Hydraulic pipes run in rows of up to four along the legs and girders of a large gantry. A bought plastic clip holds each row down. We need the seat under it, which stands on flat steel plate.

Interfaces, from the middle of the row and from the plate's surface:
- four pipes of 22 mm, at 22.5 and 67.5 mm to each side, their centres 35 mm above the plate;
- the clip is 230 mm long and 30 mm wide, with two M8 screws at 100 mm to each side;
- the screws reach 13 mm below the pipes' centre line.

Forces are small: pipe weight, and jolts as the machine drives. The same seats also carry cables. 220 are needed a year.

One flat comb does the whole job: 230 mm long, 35 mm high, cut from 15.9 mm S355 plate and set on edge. The cutter makes the outline and the four half-round seats in one pass, so no pipe position depends on a later setting.

The seats are 22.2 mm across, 0.1 mm free round each pipe, and leave 24 mm of steel below them. The clip does the gripping.

The plate's thickness comes from the screws, which enter its upper edge. An M8 thread leaves almost 4 mm of steel on each side. The threads are 20 mm deep, so the 13 mm of screw never reaches the bottom, and the drill stops 11 mm above the foot. The foot is plain, for welding to the plate.

The part in CadQuery (millimetres):

```python
"""Pipe saddle."""

import math
import cadquery as cq

T16 = 15.88
PITCH = {3: 0.5, 6: 1, 8: 1.25, 12: 1.75, 16: 2, 20: 2.5, 22: 1.5, 24: 3}
PIPE_D = 22
PIPE_OFF = 35
PIPE_ROW = (-67.5, -22.5, 22.5, 67.5)
COMB_W = 230
COMB_SCREWS = [(-100, 0), (100, 0)]


def drilled(body, points, d, z0, z1, plane="XY"):
    tool = cq.Workplane(plane).workplane(offset=z0).pushPoints(points).circle(d / 2).extrude(z1 - z0)
    return body.cut(tool)


def tapped(body, points, d, mouth, depth, plane="XY"):
    """Blind threads from z = mouth; the drill goes three pitches further."""
    body = drilled(body, points, d, mouth, mouth + depth, plane)
    return drilled(
        body, points, round(d - PITCH[d] + 0.01, 1), mouth, mouth + depth + math.copysign(3 * PITCH[d], depth), plane
    )


part = cq.Workplane("XY").box(COMB_W, PIPE_OFF, T16, centered=(True, False, True))
part = drilled(part, [(x, PIPE_OFF) for x in PIPE_ROW], PIPE_D + 0.2, -T16, T16)
part = tapped(part, COMB_SCREWS, 8, -PIPE_OFF, 20, "XZ")

result = part
```
